- Closes the floor of a small classroom robot and carries its battery pack: 122 g, 29.5 x 31.5 mm, standing on the door.
- Datum: centre of the battery well, on the outer face of the 2 mm floor plate; z up.
- Opening in the plate: 32.2 mm wide in x from y -21.3 to 18.8, plus a slot 17.4 wide from y -38.2 to 30.7. Finger pockets 14 wide, out to y ±24, must be covered too.
- Beyond y 30.7 there are 3 mm free above the plate.
- An M2.5 threaded insert sits at x 0, y -30.5, from z 10.3 to 14.3. Its boss starts at z 9.3. The pocket's wall ends at y -25.5.
- Nothing may stand below the plate.
- Opens only with a screwdriver, and the fastener stays with the door.
- 2,000 a year.

The pack weighs only 1.2 N, so a 2 mm plate is ample. What matters is that the door can't be opened by hand and that nothing gets lost.

One end hooks and the other is screwed. Two tabs, each 5 mm wide, reach 2.2 mm past the edge and lie over the floor plate. The door goes up 2.5 mm to one side, where the tabs clear the edge by 0.5 mm, and then slides home.

At the other end a tower rises to the insert's boss at z 9.3, so the screw clamps solid plastic. A recess 2.3 mm deep sinks the head. Above a 1.6 mm web is a seat for a pressed-in tapped washer, which keeps a necked screw captive. The 4.6 mm of bore above the washer takes the screw's 4 mm of thread when it is undone.

It is moulded in ABS. A core that reaches under the tabs forms them without a slide.

The model, in OpenSCAD:

```openscad
// Battery door.
// In the robot's frame: the brief's datum lies at x -14, y 0, z 4.

$fn = 96;

WALL = 2;
DRAFT = 1;
HEAD_ROOM = 5.8;
UNDERSIDE = 4;
FLOOR_TOP = UNDERSIDE + WALL;
CUP_D = 9;
WELL_X = -14;
WELL_L = 32.2;
WELL_W = 34.2;
WELL_WALL = 1.5;
FINGER_W = 14;
DOOR_STRIP_W = FINGER_W + 2 * WELL_WALL;
DOOR_ENDS = [-35.5, 30.5];
DOOR_PLAY = 0.2;
DOOR_SCREW_Y = -30.5;
DOOR_SEAT = 6.3;
DOOR_WEB = 1.6;
INSERT_L = 4;
DOOR_SCREW_L = 12;
RETAINER_D = 5;
RETAINER_T = 0.8;
RETAINER_PRESS = 0.08;
INSERT_TOP = DOOR_SEAT + DOOR_SCREW_L;
DOOR_CUP_TOP = INSERT_TOP - INSERT_L - 1;
EPS = 0.01;

// Drafted post, or cored hole, d across at the tip.
module boss(root, tip, d, draft = DRAFT) {
    h = abs(tip - root);
    r_root = d / 2 + h * tan(draft);
    translate([0, 0, min(root, tip)])
        cylinder(h = h,
                 r1 = tip > root ? r_root : d / 2,
                 r2 = tip > root ? d / 2 : r_root);
}

// Upright hole from z0 to z1.
module hole(z0, z1, d) {
    translate([0, 0, z0])
        cylinder(h = z1 - z0, d = d);
}

module rounded_rectangle(size, r) {
    offset(r = r)
        square([size[0] - 2 * r, size[1] - 2 * r], center = true);
}

module door_outline() {
    translate([WELL_X, 0])
        square([WELL_L - 2 * DOOR_PLAY, WELL_W + 2 * WELL_WALL], center = true);
    translate([WELL_X, (DOOR_ENDS[0] + DOOR_ENDS[1]) / 2])
        rounded_rectangle([DOOR_STRIP_W, DOOR_ENDS[1] - DOOR_ENDS[0]], 1.5);
}

// Tab profile, with y along the door and z up
module tab() {
    edge = DOOR_ENDS[1];
    rotate([90, 0, 90])
        linear_extrude(height = 5, center = true)
            polygon([
                [edge - 2, FLOOR_TOP - EPS],
                [edge, FLOOR_TOP - EPS],
                [edge, FLOOR_TOP + 0.1],
                [edge + 1.5, FLOOR_TOP + 0.1],
                [edge + 2.2, FLOOR_TOP + 0.5],
                [edge + 2.2, FLOOR_TOP + 1.6],
                [edge - 2, FLOOR_TOP + 1.6]
            ]);
}

module screw_cuts() {
    seat_top = DOOR_SEAT + DOOR_WEB + 1.5 * RETAINER_T;
    retainer_hole_d = RETAINER_D - RETAINER_PRESS;

    boss(UNDERSIDE - EPS, DOOR_SEAT, HEAD_ROOM);
    boss(DOOR_CUP_TOP + EPS, seat_top, RETAINER_D + 0.3);
    hole(DOOR_SEAT + DOOR_WEB, seat_top + EPS, retainer_hole_d);
    // Lead-in for the retainer
    boss(seat_top + EPS, seat_top - 0.15, retainer_hole_d, 45);
    hole(DOOR_SEAT - EPS, DOOR_CUP_TOP + EPS, 2.7);
}

module battery_door() {
    difference() {
        union() {
            translate([0, 0, UNDERSIDE])
                linear_extrude(height = WALL)
                    door_outline();

            // Two tabs that hook over the floor plate
            for (way = [1, -1])
                translate([WELL_X + way * DOOR_STRIP_W / 4, 0, 0])
                    tab();

            // Cup for the captive screw: its head lies below the web; its washer, and its thread when undone, above
            translate([WELL_X, DOOR_SCREW_Y, 0])
                boss(FLOOR_TOP - EPS, DOOR_CUP_TOP, CUP_D - 0.4);
        }
        translate([WELL_X, DOOR_SCREW_Y, 0])
            screw_cuts();
    }
}

battery_door();
```
